Behind the camera of a racing quadcopter stands an upright plate that holds it by a foam pad. Heights are from the deck, and widths from the craft's centreline.

- Deck: two slots 6.5 x 2.5 mm and 3 mm deep, closed below, centred at ±8.5 mm.
- Lid: underside at 37 mm, 1.6 mm thick, with two 3 mm holes at ±8.5 mm. Nothing may stand above it.
- Foam pad: 30 mm square, centred at 18.5 mm, with a 16 mm hole through which the camera's lead leaves.
- Two rubber bands, 1.7 mm wide, run from the front posts round the plate's side edges at heights of 8.5 and 27 mm. They must not slip.
- The camera pulls forward with 3.4 N at its centre in a crash.
- The blades sweep to 20.7 mm from the centreline.
- It goes in from above, before the lid.
- 100 a year are needed.

It needs no screws: deck and lid trap it. Two tabs, 6 mm wide and 2.75 mm long, stand in the deck's slots, and two 1.8 mm pegs enter the lid's holes and end 0.25 mm below its top. The plate is 36.6 mm high between them, so the lid closes on its posts and not on this piece.

I print it lying flat in ABS, 2 mm thick, so tabs and pegs have strands running along them. Upright, they would snap between layers.

The weakest section is beside the 16 mm lead hole, where 19 mm of width remains. Supported at deck and lid, it sees 3.4 x 37 / 4 = 31 N mm, or 2.5 MPa.

The plate is 35 mm wide, which backs the foam pad but for 0.5 mm at its upper corners. Notches 1.2 mm deep and 3.6 mm high hold the bands, with room for their slope. Above 33 mm the plate narrows to 23 mm.

CAD program (FreeCAD, mm):

```python
"""Camera plate. Lies flat as it is printed: y is its height above the deck."""

import FreeCAD as App
import Part
from FreeCAD import Vector

SIDES = (-1, 1)
BASE_T = 3
TOP_T = 1.6
POST_H = 37
PLATE_W = 35
PLATE_T = 2
PLATE_SHOULDER = 33
PLATE_NECK = 23
PEG_X = 8.5
PEG_W = 1.8
TAB_W = 6
TAB_PLAY = 0.25
NECK_PLAY = 0.4
PLATE_HOLE, NOTCH_DEEP, NOTCH_H = 16, 1.2, 3.6
CAMERA_Z = 18.5
LOW_BAND, HIGH_BAND = (3.6, 8.5), (17, 27)  # heights at the posts and at the camera plate


def block(x, y, width, height):
    """A box as thick as the plate, centred on x and rising from y."""
    return Part.makeBox(width, height, PLATE_T, Vector(x - width / 2, y, 0))


plate = block(0, 0, PLATE_W, PLATE_SHOULDER)
plate = plate.makeFillet(1, [e for e in plate.Edges if e.BoundBox.ZLength > PLATE_T / 2])

added = [block(0, 0, PLATE_NECK, POST_H - NECK_PLAY)]
for side in SIDES:
    tab_h = BASE_T - TAB_PLAY
    added.append(block(side * PEG_X, -tab_h, TAB_W, tab_h))
    added.append(block(side * PEG_X, POST_H - NECK_PLAY, PEG_W, TOP_T + NECK_PLAY - TAB_PLAY))
plate = plate.multiFuse(added).removeSplitter()

for side in SIDES:
    for band in (LOW_BAND, HIGH_BAND):
        plate = plate.cut(block(side * PLATE_W / 2, band[1] - NOTCH_H / 2, 2 * NOTCH_DEEP, NOTCH_H))
plate = plate.cut(Part.makeCylinder(PLATE_HOLE / 2, PLATE_T, Vector(0, CAMERA_Z, 0)))  # for the camera's lead

result = plate
Part.show(result)
```
